A small titration stand beside an instrument has its foot on the bench and is steadied at the top by this arm, which lies on the instrument's flat roof. Take the stand's 8 mm upright rod as origin: the pivot, an M6 star knob screwed into the roof, is at x = -44, y = 21 mm. The rod's end reaches 5 mm above the roof's level and has an M4 thread. The user loosens the knob, swings the stand through 124 degrees and clamps it again. A hand may lift or push the rod's top with about 30 N. Splashes of acid and alkali occur, and the roof's paint should not be scratched. One per instrument, 200 yearly.

The arm slides on paint and gets splashed, so plastic is better than metal here. Acetal is stiff, slippery and mills cleanly, but strong acids attack it, so an acetal arm would not stand the splashes. The arm must be milled from 10 mm polypropylene plate instead, which withstands acid and alkali; 200 a year don't pay for a mould.

Pivot and rod are 48.8 mm apart. Lifting with 30 N bends the arm with at most 1.5 N m, and its 20 x 10 mm waist sees about 4.4 MPa. Polypropylene yields at about 30 MPa, and with a modulus of 1300 MPa the rod's end of the arm gives by about 0.5 mm. Both ends are rounder and wider: 15 mm radius at the pivot, so that the knob has a broad face to clamp, and 13 mm at the rod. Fillets of 14 mm join them to the waist.

The rod enters an 8.1 mm socket, 5 mm deep, from below, which keeps it upright. An M4 screw, countersunk in the top, draws it in and leaves nothing to catch a sleeve. The pivot hole is 6.6 mm, free for the M6 stud.

The model, in OpenSCAD:

```openscad
// Swing arm.

$fn = 96;

CLEAR_M4 = 4.5;
CLEAR_M6 = 6.6;
SINK = 2.24;
CONTROL_AT = [627, -70, 7];
STAR_X = 81;
STAR_Y = [132, 36];
STATION_AT = [752, 41, 0];
POST_D = 8;
POST_SEAT = 5;
ARM_T = 10;
ARM_HUB_R = 15;
ARM_END_R = 13;
ARM_WAIST = 20;
ARM_BLEND = 14;
PIVOT = [CONTROL_AT.x + STAR_X - STATION_AT.x, CONTROL_AT.y + STAR_Y[0] - STATION_AT.y];
eps = 0.01;

module plan() {
    offset(r = -ARM_BLEND) offset(delta = ARM_BLEND) {
        circle(ARM_END_R);
        translate(PIVOT) circle(ARM_HUB_R);
        rotate(atan2(PIVOT.y, PIVOT.x))
            translate([0, -ARM_WAIST / 2])
                square([norm(PIVOT), ARM_WAIST]);
    }
}

// A clearance hole down from z = 0, with a 90 degree seat of diameter head.
module sunk(d, head, depth) {
    seat = (head - d) / 2;
    translate([0, 0, -depth - eps]) cylinder(d = d, h = depth + 2 * eps);
    translate([0, 0, -seat]) cylinder(r1 = d / 2, r2 = head / 2 + eps, h = seat + eps);
}

difference() {
    linear_extrude(ARM_T) plan();

    // pivot
    translate([PIVOT.x, PIVOT.y, -eps]) cylinder(d = CLEAR_M6, h = ARM_T + 2 * eps);

    // socket, with a flat floor
    translate([0, 0, -eps]) cylinder(d = POST_D + 0.1, h = POST_SEAT + eps);

    // screw
    translate([0, 0, ARM_T]) sunk(CLEAR_M4, SINK * 4, ARM_T);
}
```
